The hollow crank of an overhead robot has a round service opening, through which the screws of a joint are tightened. This piece closes it. The datum is the opening's centre.

- The opening is upright and 200 mm across, in a flat machined seat 239 mm across. The seat is sunk 2 mm and slopes down by 14° away from the drum's axis, so the opening measures 206 mm along the slope. The casting round it can be tapped M5.
- A fixed drum above the crank covers part of the seat: everything more than about 85 mm from the datum towards the drum's axis, measured level. No key reaches a screw there.
- Only about 10 mm is free between seat and drum at the piece's inner edge, so the piece has to slide out sideways.
- It keeps spatter and dust out and carries no load.
- 150 a year, in the same colour as the crank.

Access decides this lid. A ring of six evenly spaced screws would put one about 110 mm towards the drum's axis, hidden beneath it. I leave that one out and keep five, 60° apart on a 111 mm radius. The two nearest the drum lie only about 55 mm towards it, where a key still reaches.

The lid is a flat disc of 238 mm, which overlaps the opening by 19 mm at the sides and at least 15 mm along the slope, and leaves room for the screws on the rim. It is 3 mm thick, so about 7 mm stays free under the drum, enough to lift the lid and draw it out sideways. A domed or flanged lid would use up that gap.

With no load to carry, 5052 aluminium sheet is stiff enough at this thickness and does not rust where paint is chipped. Laser cutting makes outline and 5.5 mm holes in one step, with no tool to pay for.

The part in CadQuery (millimetres):

```python
"""Upper lid."""

import math
import cadquery as cq

CLEARANCE = {3: 3.4, 4: 4.5, 5: 5.5, 6: 6.6, 8: 9, 10: 11, 12: 13.5, 16: 17.5, 20: 22}


def polar(radius, angle, x=0, y=0):
    return x + radius * math.cos(math.radians(angle)), y + radius * math.sin(math.radians(angle))


SHEET = 3
UPPER_LID_D = 238
UPPER_LID_POINTS = [polar(111, a) for a in range(-120, 121, 60)]

thickness = SHEET
points = UPPER_LID_POINTS
d = CLEARANCE[5]

result = (
    cq.Workplane("XY")
    .circle(UPPER_LID_D / 2)
    .pushPoints(points)
    .circle(d / 2)
    .extrude(thickness)
)
```
